A window cleaning robot carries 85 ml of water in a two-part tank in its rounded end. This is the lower part, and it should hold at least 50 ml. Origin: the robot's centre on the glass, z upward.

Around it:
- floor at z = 21.2, with a foam pad 2 mm thick at x = -120;
- end wall of about 64 mm radius round x = -72.5;
- screw posts at (-106.5, ±49.5), 9.2 mm across up to z = 32.2 and 7 mm above that;
- a wheel well, 35.3 mm radius about x = -72.5, up to z = 25;
- above that a gear case, 24.6 mm radius, up to z = 44.5.

The upper part lands at z = 50.5, within arcs of 62.1 mm about x = -72.5 and 75 mm about x = -164. Its tongue, 1.1 mm thick and 1.2 mm deep, stands 1 mm inside that outline and ends in a 0.4 mm melting ridge. In the robot the upper part keeps that height: it is screwed to two posts, 6 mm across, at (-86.5, ±13).

Water leaves toward +x through a grommet for a 6 mm hole, at (-98, -35, 38). The robot works in any position on the pane. 60,000 a year.

The volume has to come from an awkward space, so the tub follows its neighbours: a lens in plan, 61.9 mm radius on the outside, stepped up over the wheel well and the gear case. As drawn, before welding, it keeps 0.8 mm above the well and 0.7 mm above the case; welding melts the ridge and draws the tub up by 0.4 mm, so these grow to 1.2 and 1.1 mm. Between the underside and the joint that gives about 58 ml.

The melting ridge calls for ultrasonic welding, so I mould the tub in polycarbonate, with 2 mm walls. The rim is 3 mm deep and stands out beyond the wall on the inner side of the robot, where the welding nest can bear on it. An outer lip of 0.9 mm hides the melt, and the tongue's ridge lands on a step 1.2 mm down.

The outlet is a 9 mm boss with a 6 mm bore, facing +x; one slide draws both. The boss gives the grommet a full round seat that the curved wall can't.

The bottom squeezes the foam pad by 0.7 mm, to keep the tank from drumming. For that the underside must lie at z = 22.5 in the robot, so I mould it 0.4 mm lower, at z = 22.1, and welding draws it up. Moulded at z = 22.5, it would leave 0.3 mm of squeeze, which the tolerances of foam and mouldings can use up.

The part in FreeCAD (millimetres):

```python
"""Tank tub, as it stands before welding: 0.4 lower than in the finished robot."""

import math

import FreeCAD as App
import Part
from FreeCAD import Vector

AXLE_X = 72.5  # each wheel's axis from the middle
THIN = 1.8  # wall of the inner mouldings
DRAFT = 1
RIB_BLEND = 0.7
BASE_Z = 19
TANK_BACK_X = -92
TANK_BACK_R = 72
TUB_R, TUB_Z, TUB_WALL, TUB_CORNER, TANK_JOINT_Z = 61.9, 22.1, 2, 8, 50.5  # the tank goes on under the shell; welding draws the tub's underside up to 22.5
WELD_R, WELD_LEDGE, WELD_CORNER, WELD_RIM_T = 62.1, 3, 10, 3  # the rims that horn and nest bear on
WELD_LIP = 0.9
WELD_STEP = 1.2
DIRECTOR = 0.4
TUB_TOP_Z = TANK_JOINT_Z - DIRECTOR
OUTLET_AT, OUTLET_D, BUNG_D = (-98, -35, 38), 9, 6  # the boss for the grommet that the water leaves by
WELL_R = 33.5
WELL_Z = 25
SPLIT_Z = 42.5
GEAR_ROOM_R = 22.8
EAR_T = 2
SIDES = (-1, 1)
AXLES = [(s * AXLE_X, 0) for s in SIDES]
OUTLET = App.Placement(Vector(*OUTLET_AT), App.Rotation(Vector(0, 1, 0), 90))
UP = Vector(0, 0, 1)


def tan(angle):
    return math.tan(math.radians(angle))


def drafted(outline, z0, z1, lean=DRAFT):
    """The outline at z0, narrowing toward z1."""
    narrowing = abs(z1 - z0) * tan(lean)
    sides, rim0, rim1 = [], [], []
    for centre, r, start, end in outline:
        c0, c1 = centre + UP * z0, centre + UP * z1
        r1 = r - narrowing
        spoke = Vector(math.cos(math.radians(start)), math.sin(math.radians(start)), 0)
        line = Part.makeLine(c0 + spoke * r, c1 + spoke * r1)
        sides.append(line.revolve(centre, UP, end - start))
        rim0.append(Part.makeCircle(r, c0, UP, start, end))
        rim1.append(Part.makeCircle(r1, c1, UP, start, end))
    ends = [Part.Face(Part.Wire(rim)) for rim in (rim0, rim1)]
    return Part.Solid(Part.Shell(sides + ends))


def posts(places, d, z0, z1, lean=DRAFT):
    """Round bosses or core pins, d across at z0 and narrowing toward z1."""
    high = abs(z1 - z0)
    return [Part.makeCone(d / 2, d / 2 - high * tan(lean), high, Vector(p[0], p[1], z0), Vector(0, 0, z1 - z0)) for p in places]


def bosses(places, d, root, tip):
    """Bosses that are d across at their tips."""
    return posts(places, d, tip, root, -DRAFT)


def floors(part, z):
    return [f for f in part.Faces if f.BoundBox.ZLength < 0.01 and abs(f.CenterOfMass.z - z) < 0.01]


def roots(part, z):
    """The edges round all that stands on the floor at z."""
    return [edge for floor in floors(part, z) for wire in floor.Wires if not wire.isSame(floor.OuterWire) for edge in wire.Edges]


def under(edges, z):
    return [edge for edge in edges if all(v.Z < z for v in edge.Vertexes)]


def tank_plan(r, grow, corner, back):
    """The tank's lens: an arc about the wheel in front, a flatter one behind.

    Each arc is its centre, radius, start and end angle, anticlockwise.
    """
    front_centre = Vector(-AXLE_X, 0, 0)
    back_centre = Vector(TANK_BACK_X - TANK_BACK_R, 0, 0)
    back_r = TANK_BACK_R + back
    # the corners' centres, where both arcs less the corner radius meet
    apart = front_centre.x - back_centre.x
    x = (apart**2 + (back_r - corner) ** 2 - (r - corner) ** 2) / (2 * apart)
    y = math.sqrt((back_r - corner) ** 2 - x**2)
    a = math.degrees(math.atan2(y, x))
    b = math.degrees(math.atan2(y, x - apart))
    return [
        (back_centre, back_r + grow, -a, a),
        (back_centre + Vector(x, y, 0), corner + grow, a, b),
        (front_centre, r + grow, b, 360 - b),
        (back_centre + Vector(x, -y, 0), corner + grow, 360 - b, 360 - a),
    ]


def tub_plan(grow=0):
    return tank_plan(TUB_R, grow, TUB_CORNER, 0.6)


def weld_plan(inset=0):
    """The outline of the tank's welded rims."""
    return tank_plan(WELD_R, -inset, WELD_CORNER, WELD_LEDGE)


def tub_body(inset):
    body = drafted(tub_plan(-inset), TUB_TOP_Z, TUB_Z + inset)
    body = body.cut(posts(AXLES[:1], 2 * (WELL_R + THIN + 1.2 + inset), BASE_Z, WELL_Z + 0.8 + inset, 4))
    body = body.cut(posts(AXLES[:1], 2 * (GEAR_ROOM_R + THIN + 1 + inset), BASE_Z, SPLIT_Z + EAR_T + 0.7 + inset))
    body = body.removeSplitter()
    return body.makeFillet(TUB_WALL / 2, under(body.Edges, TUB_TOP_Z - 1))


def outlet_bore():
    return posts([(0, 0)], BUNG_D, 0, -8, 0.5)[0].transformed(OUTLET.toMatrix())


def make_tank_tub():
    tub = tub_body(0)
    tub = tub.fuse(drafted(weld_plan(-2), TUB_TOP_Z, TUB_TOP_Z - WELD_RIM_T, 0)).removeSplitter()
    tub = tub.makeFillet(RIB_BLEND, roots(tub, TUB_TOP_Z - WELD_RIM_T))
    tub = tub.common(drafted(weld_plan(), TUB_TOP_Z, BASE_Z))
    tub = tub.fuse(bosses([(0, 0)], OUTLET_D, -7, 0)[0].transformed(OUTLET.toMatrix())).removeSplitter()
    tub = tub.cut(tub_body(TUB_WALL))
    tub = tub.cut(drafted(weld_plan(WELD_LIP), TUB_TOP_Z, TUB_TOP_Z - WELD_STEP, 0))
    tub = tub.cut(outlet_bore())
    return tub.removeSplitter()


result = make_tank_tub()
Part.show(result)
```
